The lowest length of a seabed drill's string is an outer barrel, and this tube is its body. At the bottom it screws into the core bit, and at the top into a coupling. Both have internal M88.9 × 1.5 threads, 40 mm deep. From the bit's inner shoulder to the top end is 2,600 mm. There a loose ring of 81.9 mm outside and 74 inside stands on the tube.

An inner tube of 73 mm hangs in it, and 100 l/min of flushing water runs down between the two. The bit cuts a 96 mm hole. The barrel carries 50 kN of thrust and 1.2 kNm of torque, and rubs on rock. Two are needed a year.

Threads of 88.9 mm at both ends settle the outside: a straight tube of that size needs no swelling or necking, and leaves 3.5 mm round it in the hole for water and cuttings to rise.

The bore is the real choice. At 77.8 mm there are 2.4 mm round the inner tube, and the water runs at about 2.9 m/s. The wall is 5.55 mm, and the ring on top still has 2 mm of it to stand on all round.

The weakest place is the thread root, with about 1,200 mm² left. There 50 kN gives 42 MPa and 1.2 kNm gives 26 MPa. Strength is ample, so the steel is chosen for wear and for threads that get made up again and again: 42CrMo4, bought as drawn tube already quenched and tempered. It is cut to 2,600 mm and threaded at both ends, with no heat treatment afterwards to bend it.

The part in FreeCAD (millimetres):

```python
"""Barrel tube. Heights are measured from the bit's cutting face; the tube starts on the bit's inner shoulder, 60 mm above it."""

import FreeCAD as App
import Part
from FreeCAD import Vector

ROD_D = 88.9
ROD_BORE = 77.8
LANDING_H = 2700
BARREL_H = 60
BARREL_TOP = LANDING_H - 40

base = Vector(0, 0, BARREL_H)
length = BARREL_TOP - BARREL_H

piece = Part.makeCylinder(ROD_D / 2, length, base)
piece = piece.cut(Part.makeCylinder(ROD_BORE / 2, length, base))

result = piece
Part.show(result)
```
